At the open end of a cryptex, something must keep six dials on their tube and let the owner take them off with one small tool. Measure from the face where the pull cap's rim stops against this part. The lowest dial bears 2.8 mm above that face, with a flat underside from radius 20.2 to 23.2 mm, and has a spigot of radius 20.2 mm that reaches 1.2 mm lower. The tube, 35 mm outside and 31 mm inside, ends 7 mm below the face. It has a 3.2 mm wide notch in its end, opposite the lock side, and two plain 3.2 mm holes, 3.5 mm below the face and square to the notch. A 30.7 mm container with 3 mm wide lugs out to radius 19.8 mm slides through on the lock side. Below the face, the cap leaves a space 10.9 mm deep, 43.8 mm across at the face and 43.1 mm at its floor, widening to 47 mm at the two holes. The dials may push with 150 N. Make 50,000 a year.

The part is a flanged zinc sleeve, die cast along its axis, then drilled and tapped. A shoulder meets the tube's end and a 3 mm key enters its notch, so the screw holes line up by themselves.

Two M3 × 5 button head screws hold it. The thread is in the sleeve, where it gets about 3.3 mm; the tube's wall has only 2 mm. The heads seat on flats, and the tips stand in the tube's plain holes, 0.5 mm short of the bore, so they never touch the container. A 150 N push on the lock side levers the collar on the tube's end, so each screw takes about 160 N, and 160/5.03 = 32 MPa in shear.

The flange is 48.6 mm across and carries the dials on one side and the cap's stop on the other. A recess 2 mm deep clears the dial's spigot. The lugs pass through a 4 mm notch that reaches radius 20.2 mm, and a funnel at the mouth, 0.9 mm wide, leads the container in. The sleeve, 43 mm across and 8.5 mm deep, fits inside the cap.

CAD program (CadQuery, mm):

```python
"""Collar."""

from math import radians, tan
import cadquery as cq


def lean(depth, angle):
    return depth * tan(radians(angle))


DRAFT_OUT = 1
DRAFT_IN = 1.8
PLAY = 0.15
FLANGE_R, FLANGE_T = 24.3, 2.8
GATE_FLARE = 10
SPIGOT_R = 20.2
LEAN = 8
TUBE_R = 17.5
BORE_R = 15.5
SLEEVE_R, SLEEVE_L, SHOULDER_T, FUNNEL, RECESS_DEPTH = 21.5, 7, 1.5, 0.9, 2
NOTCH_W = 4
NOTCH_R = 20.2
KEY_W = 3
KEY_H = 2.5
COLLAR_SCREW = 3
SCREW_Z = 3.5
FLAT_AT = 21


def profile(*corners):
    """The points of a half section to revolve about z, from corners (r, z) or (r, z, chamfer)."""
    points = []
    for i, (r, z, *size) in enumerate(corners):
        corner = cq.Vector(r, z)
        if size:
            for neighbour in (corners[i - 1], corners[(i + 1) % len(corners)]):
                along = (cq.Vector(*neighbour[:2]) - corner).normalized()
                points.append((corner + along * size[0]).toTuple()[:2])
        else:
            points.append((r, z))
    return points


def gate(radius, width, above, below):
    """The notch that lets the lugs pass: narrowest at z = 0, and flared below, where they come in."""
    waist = cq.Sketch().rect(radius, width).vertices().fillet(0.4)
    plane = cq.Workplane("XY", origin=(radius / 2, 0, 0))
    upper = plane.placeSketch(waist).extrude(above, taper=-DRAFT_IN)
    lower = plane.placeSketch(waist).extrude(-below, combine=False, taper=-GATE_FLARE)
    return upper.union(lower)


drilled = True

bore, mouth, recess_r = TUBE_R + 0.1, BORE_R + PLAY, SPIGOT_R + 0.4
end, recess_z = -SLEEVE_L - SHOULDER_T, FLANGE_T - RECESS_DEPTH

section = profile(
    (bore, -SLEEVE_L),
    (mouth, -SLEEVE_L),
    (mouth + FUNNEL, end),
    (SLEEVE_R + lean(end, DRAFT_OUT), end, 0.2),
    (SLEEVE_R, 0, 0.3),
    (FLANGE_R - lean(FLANGE_T, DRAFT_OUT), 0, 0.3),
    (FLANGE_R, FLANGE_T),
    (recess_r + lean(RECESS_DEPTH, LEAN), FLANGE_T),
    (recess_r, recess_z, 0.3),
    (bore + lean(recess_z + SLEEVE_L, DRAFT_IN), recess_z, 0.4),
)
collar = cq.Workplane("XZ").polyline(section).close().revolve(360, (0, 0, 0), (0, 1, 0))

key = (
    cq.Workplane("XY", origin=(-(mouth + 0.1 + KEY_W / 2), 0, -SLEEVE_L))
    .rect(KEY_W, KEY_W)
    .extrude(KEY_H, taper=DRAFT_IN)
)
collar = collar.union(key)

notch = gate(NOTCH_R, NOTCH_W, SLEEVE_L + FLANGE_T, SHOULDER_T)
collar = collar.cut(notch.translate((0, 0, -SLEEVE_L)))

# flats for the screws' heads
flat = (
    cq.Workplane("YZ")
    .polyline([
        (FLAT_AT + lean(SCREW_Z, DRAFT_OUT), 0),
        (FLAT_AT + lean(end + SCREW_Z, DRAFT_OUT), end),
        (FLANGE_R, end),
        (FLANGE_R, 0),
    ])
    .close()
    .extrude(FLANGE_R, both=True)
)
collar = collar.cut(flat).cut(flat.mirror("XZ"))

if drilled:
    screw = (
        cq.Workplane("XZ", origin=(0, 0, -SCREW_Z))
        .circle(COLLAR_SCREW / 2)
        .extrude(FLANGE_R, both=True)
    )
    collar = collar.cut(screw)

result = collar
```
